A lit band runs round the front left corner of a delivery robot, so that people see it coming. This part is the window that the light shines through. 1,000 a year.

Datum: centre plane x = 0 (left negative), skirt's front face y = 0, opening's lower edge z = 0.
- Skirt: 3 mm wall, flat to x = -134, then a corner of 75 mm radius.
- Opening, seen from the front: lower edge from x = -80 to -200, upper edge at z = 22 from x = -92 to -205, corners rounded by 2.5.
- The outside should be flush, with nothing to catch on, and is wiped daily.
- A flexible diffused LED strip, 16 high and 8 deep, is stuck on the back, centred at z = 11, from x = -90 outward. Single LEDs must not show.
- Fitted from inside the skirt, without visible fasteners.

Trolleys scrape along this corner, so the window is polycarbonate, which is tougher than acrylic. An opal grade spreads the light.

It is one moulding with two levels. The front part fills the opening with 0.2 mm of play all round and continues the skirt's curve, so the outside is flush. Behind it a rim, 1.2 mm thick, reaches about 3 mm past the opening. The rim is where the part is bonded to the back of the skirt's wall, and it covers the narrow gap round the edge. At the upper outer corner the opening ends 60 mm behind the skirt's front face, and a part cut off there would leave the rim no overlap. So the part runs back to 65 mm, which gives the rim about 5 mm at that corner.

Wall and rim together put 4.2 mm of opal plastic in front of the LEDs, which helps to blur the single points. The back is a smooth curve parallel to the skin, so the flexible strip lies flat on it round the corner. With its rim the part is about 28 mm high, more than the 16 mm strip needs. The mould is gated on the back of the 4.2 mm thick part, at about x = -86, z = 4, beside the end of the LED strip, where the mark stays hidden. The 1.2 mm rim is no place for the gate: it would freeze long before the thick part is packed, and the window would show sinks or voids.

CAD program (CadQuery, mm):

```python
"""Left light strip, as seen from the front.

The origin is on the floor under the robot's middle, and the front is -y: the brief's datum lies at y = -250, z = 163.
"""

import math
import cadquery as cq

WALL = 3
DRAFT = 0.6  # degrees
SLOPE = math.tan(math.radians(DRAFT))
HALF_D = 250
CORNER_R = 75
CORNER_Y = HALF_D - CORNER_R
SKIRT_Z, SKIRT_TOP = 30, 275
SHOULDER_Z = (227, 266)  # the barrel-shaped sides lean in between these heights
BARREL, WAIST = (134, 7.5), (129, DRAFT)  # corner's centre in x, and the angle at which the side leaves it
STRIP = [(80, 163), (200, 163), (205, 185), (92, 185)]  # x, z of the right light strip
LENS_RIM = 1.2


def skirt_plan(shape, inset, z):
    """The front right quarter of the base's outline: flat front, round corner and bowed side."""
    centre_x, angle = shape
    radius, lean = CORNER_R - inset, math.radians(angle)
    run = CORNER_Y + CORNER_R * math.sin(lean)
    widest = centre_x + CORNER_R * math.cos(lean) + run * math.tan(math.radians(angle + DRAFT) / 2) - inset
    halfway = (math.pi / 2 + lean) / 2
    middle = (centre_x + radius * math.cos(halfway), -CORNER_Y - radius * math.sin(halfway))
    leaves = (centre_x + radius * math.cos(lean), -CORNER_Y - radius * math.sin(lean))
    plan = (
        cq.Workplane("XY", origin=(0, 0, z))
        .moveTo(0, inset - HALF_D)
        .lineTo(centre_x, inset - HALF_D)
        .threePointArc(middle, leaves)
    )
    if angle > DRAFT:
        plan = plan.tangentArcPoint((widest, 0), relative=False)
    else:
        plan = plan.lineTo(widest, 0)
    return plan.lineTo(0, 0).close()


def skirt_body(inset):
    """A quarter of the base as a solid; an inner one runs past the open top and bottom."""
    past = 60 if inset else 0
    barrel, waist = skirt_plan(BARREL, inset, SHOULDER_Z[0]), skirt_plan(WAIST, inset, SHOULDER_Z[1])
    shoulder = cq.Solid.makeLoft([barrel.val(), waist.val()], True)
    return (
        barrel.extrude(-(SHOULDER_Z[0] - SKIRT_Z + past))
        .union(cq.Workplane(obj=shoulder))
        .union(waist.extrude(SKIRT_TOP - SHOULDER_Z[1] + past))
    )


def strip_prism(grow):
    """The outline of the right light strip, drawn back through the skirt's corner."""
    (x0, z0), (x1, _), (x2, z1), (x3, _) = STRIP
    outlines = []
    for y, more in ((-HALF_D - 1, 0), (-CORNER_Y, (CORNER_R + 1) * SLOPE)):
        out = grow + more
        outline = cq.Wire.makePolygon(
            [
                cq.Vector(x0 - 1.7 * out, y, z0 - out),
                cq.Vector(x1 + 0.8 * out - 0.6, y, z0 - out),
                cq.Vector(x2 + 1.3 * out - 0.6, y, z1 + out),
                cq.Vector(x3 - 0.6 * out, y, z1 + out),
            ],
            close=True,
        )
        outlines.append(outline.fillet2D(2.5 + out, outline.Vertices()))
    return cq.Workplane(obj=cq.Solid.makeLoft(outlines, True))


def make_right_light_strip():
    # 5 mm past the opening's upper outer corner
    front = cq.Workplane("XZ", origin=(0, -CORNER_Y - 10, 0)).rect(600, 600).extrude(HALF_D)
    rim = skirt_body(WALL).intersect(strip_prism(3)).intersect(front)  # lies behind the skirt's wall
    return (
        skirt_body(0)
        .intersect(strip_prism(-0.2))
        .intersect(front)
        .union(rim)
        .cut(skirt_body(WALL + LENS_RIM))
    )


result = make_right_light_strip().mirror("YZ")
```
